A robot's boom turns on a 20 mm shaft that is a sliding fit in two 12 mm cheeks and ends flush with their outer faces. Something at each end must keep the shaft from wandering out: as the boom shifts sideways in its end play, friction can drag the shaft along with up to 700 N. Each shaft end has three M4 threads on an 11 mm circle, and the cheek around it is flat to a radius of 23 mm. The robot works outdoors, and 240 of these pieces are needed a year.

The shaft only needs a shoulder wider than its bore, so a flat disc does the job. I cut it by laser from 3 mm 6061-T6 and anodise it against the weather.

At 28 mm in diameter it overlaps the cheek by 4 mm all round. The 700 N shears it round the 20 mm bore over 188 mm², which is under 4 MPa. Bending counts for more, as the screws pull 4.5 mm inside the bore's edge: 700 N on that lever is 3150 N mm, and the holes leave 21 mm of metal along their circle to take it. Reckoned as plain strips 3 mm thick, that is about 100 MPa. 6061-T6 yields at 240 MPa, so the thickness is enough.

Three 4.5 mm holes match the shaft's threads. They lie 9.5 mm apart, which leaves room between screw heads of 7.6 mm. The disc has no front or back and fits either end of the shaft.

The part in OpenSCAD (millimetres):

```openscad
// Keeper plate.

$fn = 96;

KEEPER_T = 3;
KEEPER_D = 28;
KEEPER_PCD = 11;
CLEAR_M4 = 4.5;
eps = 0.01;

module circle_of(pcd, count, start = 0) {
    for (k = [0 : count - 1])
        rotate([0, 0, start + 360 * k / count])
            translate([pcd / 2, 0, 0])
                children();
}

module through(d, thickness) {
    translate([0, 0, -eps])
        cylinder(d = d, h = thickness + 2 * eps);
}

difference() {
    cylinder(d = KEEPER_D, h = KEEPER_T);
    circle_of(KEEPER_PCD, 3, 90)
        through(CLEAR_M4, KEEPER_T);
}
```
